Ten times a year, a rover's drive base needs a removable cover that also closes the underside of the sensor box standing on it. With the origin midway between the axles and y rearward, the base is 384 mm wide, its front plate has a recess that ends at y −312, its rear plate's outer face is at y 316, and air notches in that plate's top edge must be sheltered from rain. M6 threads in the bars below lie at x ±60 and ±147, y ±156, three cables pass at (0, 190) through a bought grommet made for a 40 mm hole in a 1.5 mm panel, and the box with its load presses the cover onto the side walls with up to 3.7 kN in a shock.

The box's load passes straight through the cover into the side walls beneath, so the sheet is squeezed there and hardly bent. It can be thin, and the grommet settles it at 1.5 mm. In 5052-H32 it weighs about 1 kg.

The sheet is 384 mm wide, flush with the base. Its front edge stops at y −311.7, 0.3 mm short of the recess's end. Its rear edge runs on to y 327.7, so an eave of 11.7 mm covers the air notches without a bent lip or a separate rain strip.

Eight 6.6 mm holes serve the M6 threads: four for the cover's own screws and four for the bolts that come down from the box. With the 40 mm grommet hole and the outline, all is cut flat by laser.

CAD program (CadQuery, mm):

```python
"""Deck."""

import cadquery as cq

CLEAR = {2: 2.4, 3: 3.4, 4: 4.5, 5: 5.5, 6: 6.6, 8: 9, 10: 11}
BASE_W = 384
BASE_L = 632
END_T = 8
DECK_T = 1.5
SHEET_PLAY = 0.3
REBATE_W = 4
DECK_OVERHANG = 12
INSIDE_Y = BASE_L / 2 - END_T
CROSS_BAR_Y = 156
DECK_SCREW_X = 60
BOX_BOLT_X = 147
DECK_HOLES = [(sx * DECK_SCREW_X, sy * CROSS_BAR_Y) for sx in (-1, 1) for sy in (-1, 1)]
BOX_BOLTS = [(sx * BOX_BOLT_X, sy * CROSS_BAR_Y) for sx in (-1, 1) for sy in (-1, 1)]
GROMMET_AT, GROMMET_HOLE = (0, 190), 40

DECK_FRONT = INSIDE_Y + REBATE_W - SHEET_PLAY  # it reaches into the front plate's rebate

deck = (
    cq.Workplane("XY", origin=(0, -DECK_FRONT, 0))
    .box(
        BASE_W,
        DECK_FRONT + BASE_L / 2 + DECK_OVERHANG - SHEET_PLAY,
        DECK_T,
        centered=(True, False, False),
    )
    .edges("|Z")
    .fillet(1)
    .faces(">Z")
    .workplane(origin=(0, 0, DECK_T))
    .pushPoints(DECK_HOLES + BOX_BOLTS)
    .hole(CLEAR[6])
    .faces(">Z")
    .workplane(origin=(0, 0, DECK_T))
    .pushPoints([GROMMET_AT])
    .hole(GROMMET_HOLE)
)

result = deck
```
